An operator carries a hand-held control box beside a moving trolley, and this piece forms its floor, front and back; two flat 1.2 mm sides are welded over its edges. A lid measuring 182.6 × 232.6 mm inside slips over the whole, with a gasket 2 mm thick when pressed, and its controls reach 48 mm below its top, with 25 mm of wiring under them and a cord lying up to 19 mm above the box's underside. That 10 mm cord enters the middle of the front, 29 mm above the underside, through a grommet that needs a 16 mm hole, and its clamp stands on a bridge welded to floor and front. Rain, knocks and tugs on the cord are normal, and 60 are built each year.

The box is held in one hand, so weight counts: 1.2 mm 5052 aluminium, laser-cut and folded. One strip bent to a U gives floor, front and back with only two folds. A tug on the cord then passes from front to floor through solid sheet, not through a corner weld.

The U is 232 mm long and 179.6 mm wide. The two sides bring the width to 182 mm, which leaves the lid 0.3 mm all round.

The contents stack up to 48 + 25 + 19 = 92 mm. I make the walls 92.8 mm high, so with gasket and lid the box is 96 mm and nothing is squeezed. The wall edges are plain and press straight into the gasket.

The only opening is the 16 mm cord hole, 29 mm up, in line with the clamp behind it. The sides' seams are welded tight against rain.

The part in OpenSCAD (millimetres):

```openscad
// Button box. Floor, front and back.

$fn = 96;
eps = 0.01;

SHEET = 1.2;
BEND_R = 1.2;
SLIP = 0.3;  // between a lid and its box, a side
SEAL_GAP = 2;
PENDANT_W = 185;
PENDANT_L = 235;
PENDANT_H = 96;
CORD_Z = 29;
CORD_GROMMET = [16, 10, 22, SHEET];
BOX_W = PENDANT_W - 2 * (SHEET + SLIP);
BOX_L = PENDANT_L - 2 * (SHEET + SLIP);
BOX_H = PENDANT_H - SHEET - SEAL_GAP;

// A rectangle standing on the x axis, its two lower corners rounded.
module round_bottom(w, h, r) {
    hull() {
        for (side = [-1, 1])
            translate([side * (w / 2 - r), r])
                circle(r);
        translate([-w / 2, r])
            square([w, h - r]);
    }
}

// Section of a folded sheet: a floor with a wall at each end; l and h are outside sizes.
module folded(l, h, t = SHEET, r = BEND_R) {
    difference() {
        round_bottom(l, h, r + t);
        translate([0, t])
            round_bottom(l - 2 * t, h - t + eps, r);
    }
}

module box() {
    difference() {
        rotate([90, 0, 90])
            linear_extrude(BOX_W - 2 * SHEET, center = true)
                folded(BOX_L, BOX_H);
        translate([0, -BOX_L / 2 - eps, CORD_Z])
            rotate([-90, 0, 0])
                cylinder(h = 2 * SHEET + eps, r = CORD_GROMMET[0] / 2);
    }
}

box();
```
